This piece closes the top of a pool cleaner's filter basket round its opening, and keeps four loose mesh panels and a swinging bail in place. Heights count from the frame's top flange, 217 x 128 mm, with screw bosses at 103.5 and 50 mm from the centre. The panels' inner faces stand 190.6 x 112.6 mm apart. The bail's arms, 8 mm thick and 4.4 mm wide, have their outer faces 53.5 mm from the centre; 5.4 mm pins, 6 mm down, reach 2.9 mm into the long panels. It folds flat to the right and must stop there and upright; its arms run 10 mm past the pins. A lid lands 2.5 mm up, with a lip 185.5 x 107.5 mm outside, reaching 3.6 mm down and notched from 3.7 to 15.3 mm left of the pins. Lifting a full basket pulls 35 N through the panels. 60,000 a year.

One PP moulding can trap everything that is loose here, so the panels need no fixings of their own. A flat ring, 2.5 mm thick, lies on the flange under four screws. It covers the panels' top edges, so when the bail pulls them up, the ring passes the 35 N to the screws, 9 N each.

A lip 2 mm thick reaches 9 mm down inside the panels and keeps them upright. Its opening takes the lid's lip. Slots 7.4 mm wide clear the bail's pins, which bear in the panels.

The pins could spring out if the arms bent inward. Two cheeks stand 0.3 mm inside the arms and prevent that, against 2.9 mm of engagement. A block beside each pin stops the bail both ways: its underside meets the arm's tail when folded, and its side meets the arm when upright.

The model, in CadQuery:

```python
"""Basket rim. z = 0 lies on the frame."""

from math import radians, tan
import cadquery as cq

WALL = 2.5
DRAFT = 0.6
SIDES = (-1, 1)
SMALL_CLEAR = 3.9
BASKET_W = 196
BASKET_L = 118
BASKET_BOTTOM = 34.5
BASKET_TOP = 183.5
BASKET_DRAFT = 1
BASKET_WALL = 2.2
PANEL_T = 3
BASKET_H = BASKET_TOP - BASKET_BOTTOM
BASKET_SCREWS = [(s * (BASKET_W / 2 + 5.5), t * (BASKET_L / 2 - 9)) for s in SIDES for t in SIDES]
BAIL_DROP = 6
BAIL_T = 8
BAIL_PIN = 5.4
BAIL_ARM, BAIL_STOP = 4.4, (-15, -BAIL_T / 2)


def pad(w, l, z0, z1, at=(0, 0), r=0):
    """A rectangular pad, rib or core, w by l at z0, that narrows toward z1."""
    plane = cq.Plane(origin=(*at, z0), xDir=(1, 0, 0), normal=(0, 0, 1 if z1 > z0 else -1))
    profile = cq.Sketch().rect(w, l)
    if r:
        profile = profile.vertices().fillet(r).reset()
    return cq.Workplane(plane).placeSketch(profile).extrude(abs(z1 - z0), taper=DRAFT)


BASKET_GROW = BASKET_H * tan(radians(BASKET_DRAFT))
RIM_LIP = (BASKET_W + 2 * (BASKET_GROW - BASKET_WALL - PANEL_T) - 0.8, BASKET_L + 2 * (BASKET_GROW - BASKET_WALL - PANEL_T) - 0.8)
BAIL_OUTER = RIM_LIP[1] / 2 - 2.5

w, l = RIM_LIP
cheek = BAIL_OUTER - BAIL_ARM - 0.3

rim = (
    cq.Workplane("XY")
    .box(BASKET_W + 21, BASKET_L + 10, WALL, centered=(True, True, False))
    .edges("|Z")
    .fillet(8)
    .union(pad(w, l, 1, -9, r=2))
    .cut(pad(w - 4, l - 4, -9, WALL, r=1))
)

pin_slots = (
    cq.Workplane("XZ")
    .center(0, -BAIL_DROP - 4)
    .slot2D(8 + BAIL_PIN + 2, BAIL_PIN + 2, 90)
    .extrude(l / 2 + 3, both=True)
)
screw_holes = cq.Workplane("XY").pushPoints(BASKET_SCREWS).circle(SMALL_CLEAR / 2).extrude(WALL)
rim = rim.cut(pin_slots).cut(screw_holes)

# stops the bail both ways
stop_bottom = BAIL_T / 2 - BAIL_DROP
stop = (
    cq.Workplane("XY")
    .box(BAIL_STOP[1] - BAIL_STOP[0], (l / 2 - 1) - (cheek - 2), WALL - stop_bottom, centered=False)
    .translate((BAIL_STOP[0], cheek - 2, stop_bottom))
)
# backs its arm, so that the pin can't leave the panel
backing = pad(
    BAIL_T / 2 - BAIL_STOP[0] + 1, 2.8, WALL, -BAIL_DROP - BAIL_T / 2,
    ((BAIL_STOP[0] + BAIL_T / 2) / 2, cheek - 1.4),
)
stop = stop.union(backing)

result = rim.union(stop).union(stop.mirror("XZ"))
```
